Background: leaves drift out of a pool skimmer's basket when the machine stops. A float-raised gate inside the mouth should close it then, and lie down under way. Distances are from its hinge axis, which runs across the basket.

- Two 3 mm pins of stainless steel 316, 12 long, with one end knurled 0.25 over the diameter, turn in holes in the basket's side walls, which stand 298 mm apart at the axis.
- The basket's front wall stands 4.6 mm ahead. From 61.5 mm behind, a mesh 0.5 mm thick lines each side wall.
- The water's surface is 49 mm above; the basket's floor is 26 mm below.
- Intake paddles sweep a circle of 27 mm radius, centred 18.5 mm behind and 54 above.
- Near each side wall the basket has two stops: a ledge 43 to 46 mm behind, its top 0.8 below the axis, and an upright face 9.6 behind and 10.3 below.
- A foam strip, 280 x 10 x 6 mm, gives the lift.
- Flow: 0.2 m/s, chlorinated. 20,000 a year.

The gate must rise on very little force, so its own weight should vanish in water. Polypropylene floats slightly, and a moulded plate of only 1.6 mm leaves the squeezed foam's lift, about 0.15 N, for the work.

The plate reaches 84 mm behind the axis. Raised 38 degrees, its edge stands 84 x sin 38° = 52 mm up and just breaks the surface, while the plate passes the paddles with 3.4 mm to spare.

The foam is squeezed into a frame under the plate, 58 mm from the axis, where it has a good lever. The frame also stiffens the plate across its 296 mm.

At each end a 14 mm leg hangs below the axis and meets the upright face when the flap is up; lying down, the plate rests on the ledge. The pins are pressed, knurled end first, into 2.92 mm holes and turn in the basket.

About 1 mm stays free at each side by the hinge, more at the raised edge, and 1.3 mm along the front wall, so fine matter can still slip out. Lying down and centred, the plate clears the side meshes by only 0.4 mm, yet it can slide 0.9 mm to either side on its pins, so it will rub on them. From 55 mm behind the axis the plate must become 1 mm narrower at each side; then 0.4 + 1 - 0.9 = 0.5 mm stays free.

The part in CadQuery (millimetres):

```python
"""Flap. A weir, hinged on the y axis below the sill. Afloat it rises until its edge breaks the surface, and shuts the basket; under way the flow holds it under."""

import math
import cadquery as cq

RIB_DRAFT = 0.6
SIDES = (1, -1)  # port, starboard
SEAM = 120
BASKET_LOW = 15
BASKET_TOP, BASKET_FOOT = (-72, 128, 154), (-42, 124, 150)  # aft, fore, half width
FLAP_Z = 45
FLAP_L = 84
FLAP_HALF = 148.2
FLAP_T = 1.6
FLAP_R = 3.5
FLAP_LEG = 14
FLAP_PIN, FLAP_PIN_L, FLAP_PRESS = 3, 12, 0.08
FLOAT_AT, FLOAT_L, FLOAT_W, FLOAT_T, FLOAT_GRIP = 58, 280, 10, 6, 0.4  # the flap's float


def tan(angle):
    return math.tan(math.radians(angle))


def oblong(length, width, radius):
    return cq.Sketch().rect(length, width).vertices().fillet(radius)


def basket_half(z):
    """Half width of the basket at a height."""
    share = (z - BASKET_LOW) / (SEAM - BASKET_LOW)
    return BASKET_FOOT[2] + (BASKET_TOP[2] - BASKET_FOOT[2]) * share


FLAP_END = basket_half(FLAP_Z) - 0.2  # the pins end under the basket's outer face
LEG_T = 2.4

t, end = FLAP_T / 2, FLAP_HALF
flap = (
    cq.Workplane("XY")
    .box(FLAP_L + FLAP_R, 2 * end, FLAP_T)
    .edges("|Z")
    .fillet(1)
    .translate(((FLAP_R - FLAP_L) / 2, 0, 0))
)

# the float's frame, which also stiffens the plate
w, half = FLOAT_W / 2 - FLOAT_GRIP, FLOAT_L / 2 - FLOAT_GRIP
pocket = (
    cq.Workplane("XY", origin=(-FLOAT_AT, 0, -t - FLOAT_T))
    .placeSketch(oblong(2 * w, 2 * half, 1))
    .extrude(FLOAT_T, taper=RIB_DRAFT)
)
frame = (
    cq.Workplane("XY", origin=(-FLOAT_AT, 0, -t))
    .placeSketch(oblong(2 * (w + 1.3), 2 * (half + 1.3), 2))
    .extrude(-FLOAT_T, taper=RIB_DRAFT)
    .cut(pocket)
)
flap = flap.union(frame)

grow = FLAP_LEG * tan(RIB_DRAFT)
hole_start = FLAP_END - FLAP_PIN_L
for side in SIDES:
    barrel = (
        cq.Workplane("XZ", origin=(0, side * (end - 11), 0))
        .circle(FLAP_R - 0.2)
        .extrude(-side * 11)
    )
    leg = (
        cq.Workplane("XY", origin=(0, side * (end - 3.8), 0))
        .rect(LEG_T + 2 * grow, 6.4)
        .extrude(-FLAP_LEG, taper=RIB_DRAFT)
    )
    pin_hole = (
        cq.Workplane("XZ", origin=(0, side * hole_start, 0))
        .circle((FLAP_PIN - FLAP_PRESS) / 2)
        .extrude(-side * (end - hole_start))
    )
    flap = flap.union(barrel).union(leg).cut(pin_hole)

result = flap
```
